Control gear in a training cell clips to a standard 35 mm rail, and something must hold that rail upright above a flat floor. Take the back face of the upright and the floor as datums. The rail's centre line is 125 mm up, with its screws 250 mm either side of the middle. The floor offers fixings up to M6, 45 mm in front of the back face and 260 mm either side of the middle. Rail and units weigh up to 2.7 kg, with their centre of mass about 60 mm forward. The tighter of the two enclosures is 697 mm wide and 262 mm high inside. Two go into each cell, 120 a year, indoors.

This is a shelf bracket 40 mm wider than the 520 mm rail. One folded sheet does it: an upright 560 mm wide and 210 mm high, with a 62 mm foot turned forward under the units. There the floor screws can be reached before the gear is clipped on.

The weight's moment at the fold is 2.7 × 9.81 × 0.06 = 1.6 N m. Over a 560 mm fold in 1.5 mm sheet the section modulus is 210 mm³, which gives 8 MPa. A 12 mm lip along the top keeps the free edge straight.

Galvanised DX51D needs no paint in a dry enclosure, which saves a coating step. The laser cuts everything flat before bending: two 6.6 mm holes in the foot and two 3.2 mm pilots for the rail's tapping screws. The two folds are parallel and never meet, so the corners need no relief.

The part in build123d (millimetres):

```python
"""Mounting plate, drawn lying on its back: z = 0 is the upright's back face, and z runs forward.
The origin is in the middle of the upright, 105 above the floor, and y runs down. The screws' places are given from floor and back face, and UPRIGHT_AT converts them."""

import math
from collections import namedtuple
from build123d import *

X, Y, Z = Vector(1, 0, 0), Vector(0, 1, 0), Vector(0, 0, 1)
CUT = Mode.SUBTRACT
CLEARANCE = {2.5: 2.9, 3: 3.4, 4: 4.5, 4.2: 4.5, 4.8: 5.5, 5: 5.5, 6: 6.6, 8: 9, 10: 11, 12: 13, 16: 17}
PILOT = {4.2: 3.2, 4.8: 3.7}  # for tapping screws
Drilling = namedtuple("Drilling", "place d depth tap pitch thread_depth sink ream blind", defaults=(0, 0, 0, 0, False, False))


def frame(origin, z=Z, x=None):
    return Location(Plane(origin, x_dir=x, z_dir=z))


def seen_from(place, places):
    return [place.inverse() * p for p in places]


def deeper(places, depth):
    return [p * Pos(0, 0, -depth) for p in places]


def plain(places, d, depth, start=0, **more):
    return [Drilling(p, d, depth, **more) for p in deeper(places, start)]


def clear(places, m, depth, start=0):
    return plain(places, CLEARANCE[m], depth, start)


def drill(holes):
    """Cuts drilled, tapped and countersunk holes from the part that is being built."""
    tools = []
    for h in holes:
        mouth = (h.tap or h.d) / 2
        side = [(h.sink / 2, 0), (mouth, mouth - h.sink / 2)] if h.sink else [(mouth, 0)]
        side += [(mouth, -h.thread_depth), (h.d / 2, -h.thread_depth), (h.d / 2, -h.depth)] if h.tap and h.blind else [(mouth, -h.depth)]
        outline = [(0, 0), *side, (0, -h.depth - 0.3 * h.d * h.blind)]
        tools.append(h.place * Rot(0, 0, 50) * Solid.revolve(Face(Wire.make_polygon([(r, 0, z) for r, z in outline])), 360, Axis.Z))
    add(tools, mode=CUT)


def block(x0, x1, y0, y1, z0, z1, radius=0, mode=Mode.ADD):
    """Adds or cuts a block between these faces, its upright edges rounded."""
    with BuildSketch(Plane.XY.offset(z0)) as plan:
        with Locations(((x0 + x1) / 2, (y0 + y1) / 2)):
            RectangleRounded(abs(x1 - x0), abs(y1 - y0), radius) if radius else Rectangle(abs(x1 - x0), abs(y1 - y0))
    extrude(plan.sketch, amount=z1 - z0, mode=mode)


def panel(length, width, t, left=0, right=0, front=0, back=0, relief=0):
    """Sheet on z = 0 with flanges folded up to these heights; sizes are over the outside, and the inner radius is t. relief rounds out each corner where two flanges meet."""
    x0, x1 = -length / 2 + 2 * t * bool(left), length / 2 - 2 * t * bool(right)
    y0, y1 = -width / 2 + 2 * t * bool(front), width / 2 - 2 * t * bool(back)
    relieved = [(x, y) for x, a in ((x0, left), (x1, right)) for y, b in ((y0, front), (y1, back)) if relief and a and b]
    with BuildPart() as sheet:
        block(x0, x1, y0, y1, 0, t)
        if relieved:
            with Locations(*relieved):
                Hole(relief)
        for height, root, end, out in ((left, (x0, y0), (x0, y1), -X), (right, (x1, y1), (x1, y0), X), (front, (x1, y0), (x0, y0), -Y), (back, (x0, y1), (x1, y1), Y)):
            if height:
                near, far = [relief * (corner in relieved) for corner in (root, end)]
                with BuildSketch(Plane(root, x_dir=out, z_dir=out.cross(Z)).offset(near)):
                    with BuildLine():
                        CenterArc((0, 2 * t), 2 * t, -90, 90)
                        Polyline((2 * t, 2 * t), (2 * t, height), (t, height), (t, 2 * t))
                        CenterArc((0, 2 * t), t, -90, 90)
                        Line((0, t), (0, 0))
                    make_face()
                extrude(amount=math.dist(root, end) - near - far)
    return sheet.part


SHEET = 1.5


def pilots(places, d, start):
    return plain(places, PILOT[d], 3, start)


PLATE_SCREWS = [Pos(x, 45, SHEET) for x in (-260, 260)]
MOUNTING_PLATE = (560, 210, 62)
RAIL_Z = 125
RAIL_SCREWS = [frame((x, SHEET + 1, RAIL_Z), Y) for x in (-250, 250)]
UPRIGHT_AT = frame((0, 0, MOUNTING_PLATE[1] / 2), Y, X)

with BuildPart() as plate:
    add(panel(*MOUNTING_PLATE[:2], SHEET, 0, 0, 12, MOUNTING_PLATE[2]))
    drill(clear(seen_from(UPRIGHT_AT, PLATE_SCREWS), 6, SHEET) + pilots(seen_from(UPRIGHT_AT, RAIL_SCREWS), 4.2, 1))

result = plate.part
```
